I need the tube for the middle one of three nested drive shafts in a robot's forearm. A splined end is joined to each mouth for good; the ends are a separate job.

The two hubs that the shaft runs between have faces 834 mm apart, and the shaft floats 1.5 mm in all. Each splined end has a 20 mm collar outside the tube and a spigot inside, 24.98 mm in diameter and 12 mm long.

Around the tube, the tightest bore is 32 mm. Inside it turns a 15.94 mm shaft in two sintered bushes, 19.96 mm outside and 16 mm long. Measured from the rear hub's face, they start at 268 and 581 mm. They go in once the ends are on, and must stay put.

Peak torque is 27 Nm, speed up to 2,600 rpm. 1,500 a year.

The length follows from the hubs: 834 − 1.5 − 2 × 20 = 792.5 mm. The diameters follow from the neighbours. 30 mm outside leaves 1 mm a side in the tightest bore, and a 20 mm bore takes the bushes.

Honed S355 tube comes with that bore to H8, so it only needs sawing and end work. Each mouth is reamed to 25 mm, 14 mm deep, to centre the spigot for welding.

The wall is thinnest there, at 2.5 mm. At 27 Nm it sees 27,000 × 15 / 41,200 = 10 MPa, so torque doesn't decide the size. Stiffness matters more. Without the inner shaft's weight, the tube would whirl at about 6,200 rpm, well above 2,600.

The bushes have slight play in the bore and are held by retaining compound. A 3 mm hole through the wall at the rear edge of each bush lets it in.

The model, in CadQuery:

```python
"""A5 tube, for the middle shaft; A6 is the shaft inside it.

z runs forward from the tube's rear end, 20.75 mm ahead of the rear hub's face with the float shared evenly.
"""

import cadquery as cq

OUTSIDE, WALL, MOUTH = 30, 5, 25
A5_BACK, A5_FRONT = -94, 740
A6_BACK, A6_FRONT = -138, 800
COLLAR = 20
SPIGOT = 12
END_FLOAT = 0.75
STEADY_AT = [A6_BACK + (A6_FRONT - A6_BACK) * k // 3 for k in (1, 2)]
STEADY_FEEDS = [(0, x - A5_BACK - COLLAR - END_FLOAT) for x in STEADY_AT]
FEED_D = 3

tube_length = A5_FRONT - A5_BACK - 2 * (COLLAR + END_FLOAT)
outer = OUTSIDE / 2
inner = outer - WALL
mouth = MOUTH / 2
mouth_depth = SPIGOT + 2
cone_end = mouth_depth + 0.6 * (mouth - inner)  # the drill's point runs out into the bore

tube = (
    cq.Workplane("XZ")
    .polyline([
        (mouth, 0),
        (outer, 0),
        (outer, tube_length),
        (mouth, tube_length),
        (mouth, tube_length - mouth_depth),
        (inner, tube_length - cone_end),
        (inner, cone_end),
        (mouth, mouth_depth),
    ])
    .close()
    .revolve(360, (0, 0, 0), (0, 1, 0))
)

# the feeds go through one wall only
feeds = (
    cq.Workplane("YZ", origin=(inner - 1, 0, 0))
    .pushPoints(STEADY_FEEDS)
    .circle(FEED_D / 2)
    .extrude(WALL + 2)
)

result = tube.cut(feeds)
```
